- Holds a 400 W servo motor in a robot's upper arm and lets a fitter tension its belt.
- Datum: the axis of the driven pulley, on the pocket floor that is the seat. The belt runs down from there.
- Motor axis at (1.5, -170). Pilot 50 mm across, 2.5 high. The motor, 60 mm square, hangs below the floor through an opening 66 mm square that is turned with it; its screw holes for M4 lie at (11.7, -203.5), (35, -159.8), (-8.8, -136.5) and (-32, -180.2).
- M4 threads in the floor at (-38, -158), (38, -146) and (±38, -134).
- Pocket: 80 wide from -211 to -176, then widening to 88 between -169 and -125.
- The motor pulley's hub starts 5.5 above the floor.
- Belt adjustment: 2 mm each way.
- Peak belt pull 200 N, reversing. 400 a year.

The plate must be thin, carry threads and slide along the belt. Steel sheet of 4 mm does it: M4 threads get one diameter of depth, and 1.5 mm stays free under the pulley's hub. Aluminium of that thickness would hold the threads less well. It is laser cut, tapped and zinc plated.

The outline follows the pocket with room to slide: 76 mm wide below, 86 mm above, from -208 to -127. At either end of its 2 mm travel it stays inside.

A 50.2 mm hole centres the motor by its pilot. Four tapped holes take the motor's screws from behind.

Four slots, 4.5 mm wide and 4 mm between end centres, lie along the belt over the floor's threads. Washers go over them.

The clamp holds by friction. Even at 3 kN a screw, 4 × 3,000 × 0.15 = 1,800 N, against 200 N of belt pull.

CAD program (CadQuery, mm):

```python
"""Elbow motor plate.

The origin lies on the upper arm's shoulder axis, and x points out of the pocket floor. The brief's datum is at (78, 0, 440);
its two coordinates run along y and z, turned 5 degrees about x.
"""

import math
import cadquery as cq

ARM_L = 440
PRONG_LEAN = 5  # the pocket's frame, on the driven pulley's axis: it leans 5 degrees in the upper arm
M4_CLEAR = 4.5

# Short-frame AC servo
MOTOR_PILOT, MOTOR_PCD, MOTOR_SCREW = 50, 70, 4

# Round-tooth belt from the motor's pulley to the reducer's
BELT_PITCH, BELT_TEETH, PULLEY_TEETH = 5, 92, 24
BELT_SLIDE = 2  # of a motor plate, each way

PRONG_L = BELT_PITCH * (BELT_TEETH - PULLEY_TEETH) / 2
BELT_FLOOR, ELBOW_PLATE_T = 78, 4
ELBOW_STOPS = (-202, 67)
ELBOW_MOTOR_ANGLE = -89.5
ELBOW_MOTOR_SPOT = (
    PRONG_L * math.cos(math.radians(ELBOW_MOTOR_ANGLE)),
    PRONG_L * math.sin(math.radians(ELBOW_MOTOR_ANGLE)),
)
ELBOW_MOTOR_TURN = ELBOW_STOPS[1] - 90 - PRONG_LEAN  # the motor is turned to suit the room inside the arm: its sides lie 28 degrees off the pocket's
ELBOW_PLATE_SCREWS = [(-38, -158), (38, -146), (-38, -134), (38, -134)]

half = [(38, -208), (38, -170), (43, -165), (43, -127)]
plan = half + [(-y, z) for y, z in reversed(half)]

plate = (
    cq.Workplane("YZ", origin=(BELT_FLOOR, 0, 0))
    .polyline(plan)
    .close()
    .extrude(ELBOW_PLATE_T)
    .edges("|X and (not(<Z or >Z))")
    .fillet(3)
    .edges("|X and >Z")
    .fillet(5)
    .edges("|X and <Z")
    .fillet(25)
)

# Its slots lie along the belt: it is drawn out until the belt sounds its note, and then screwed down.
plate = (
    plate.pushPoints(ELBOW_PLATE_SCREWS)
    .slot2D(2 * BELT_SLIDE + M4_CLEAR, M4_CLEAR, ELBOW_MOTOR_ANGLE + 180)
    .cutThruAll()
)

# The motor's pilot and its tapped holes
plate = (
    plate.center(*ELBOW_MOTOR_SPOT)
    .circle(MOTOR_PILOT / 2 + 0.1)
    .cutThruAll()
    .polarArray(MOTOR_PCD / 2, ELBOW_MOTOR_TURN + 45, 360, 4)
    .circle(MOTOR_SCREW / 2)
    .cutThruAll()
)

result = plate.rotate((0, 0, 0), (1, 0, 0), PRONG_LEAN).translate((0, 0, ARM_L))
```
